A welding positioner lifts its table on two box arms, and this is the outer side of one. From the base pivot as datum, the head pin lies 1,480 mm along the arm and the lift cylinder's pin 525 mm along and 25 mm below the line between them; a boss of 80 mm diameter is welded in at each. The matching side stands 190 mm away, joined by webs. With the arm at its lowest, 13° above level, this side carries 10.7 kN of weight and a pull of 21 kN along the arm at the head pin, and a base frame lies 110 mm below the pivot axis.  The keepers of the lift and head pins each need an M8 thread 58 mm from the pin. Eighty a year are built.

Bending peaks at the lift pin: 10.7 kN × cos 13° × 955 mm = 10 kN m. The plate is therefore deepest there and tapers both ways.

It is 20 mm S355. The top edge is straight, 62 mm above the centre line. The belly swells to 170 mm below the line near the lift pin and runs back to 62 mm radii at both end pins. That makes the plate 230 mm deep at the lift pin. Less the boss hole, it sees about 75 N/mm² from bending and some 20 from the pull, which leaves room for fatigue at the welds.

The three holes are 81 mm, so the bosses drop in with half a millimetre all round; their bores are finished later, and plasma cutting is accurate enough. Both M8 threads lie on the arm's length, between the pins, where the plate has width to spare. They are tapped after welding.

The part in build123d (millimetres):

```python
"""Outer arm plate. The base pivot is the origin; x runs to the head pin, and y points down, toward the belly."""

import math
from build123d import *

ARM = 1480  # pivot to head pin
BOSS_D = 80
BOSS_HOLE = BOSS_D + 1
FLAG_TAIL = 58
PLATE = 20  # thickness
ARM_R = 62
KNEE_AT, KNEE_DEPTH, KNEE_R = 560, 170, 300
LIFT_EYE = (525, 25)


def polar(radius, angle, centre=(0, 0)):
    return centre[0] + radius * math.cos(math.radians(angle)), centre[1] + radius * math.sin(math.radians(angle))


def heading(a, b):
    return math.degrees(math.atan2(b[1] - a[1], b[0] - a[0]))


def tangent(a, b):
    """The outer tangent from circle a to circle b, each (x, y, r): its two ends, and the angle of its outward normal."""
    normal = heading(a, b) - math.degrees(math.acos((a[2] - b[2]) / math.dist(a[:2], b[:2])))
    return polar(a[2], normal, a), polar(b[2], normal, b), normal


def belt(*rounds):
    """The outline of a belt drawn taut round circles (x, y, r), listed anticlockwise; r = 0 is a corner."""
    following = rounds[1:] + rounds[:1]
    runs = [tangent(a, b) for a, b in zip(rounds, following)]
    with BuildSketch() as outline:
        with BuildLine():
            for (start, end, normal), (_, _, onward), (x, y, r) in zip(runs, runs[1:] + runs[:1], following):
                Line(start, end)
                if r:
                    CenterArc((x, y), r, normal, (onward - normal) % 360)
        make_face()
    return outline.sketch


ARM_ROUNDS = ((0, 0, ARM_R), (ARM, 0, ARM_R), (KNEE_AT, KNEE_DEPTH - KNEE_R, KNEE_R))


def holes(d, *points):
    """Through holes along z, in the piece that is being built."""
    with Locations(*points):
        Cylinder(d / 2, 1000, mode=Mode.SUBTRACT)


def arm_plate(*tapped):
    with BuildPart() as plate:
        extrude(belt(*ARM_ROUNDS), amount=PLATE)
        holes(BOSS_HOLE, (0, 0), LIFT_EYE, (ARM, 0))
        if tapped:
            holes(8, *tapped)
    return plate.part


result = arm_plate((LIFT_EYE[0] + FLAG_TAIL, LIFT_EYE[1]), (ARM - FLAG_TAIL, 0))
```
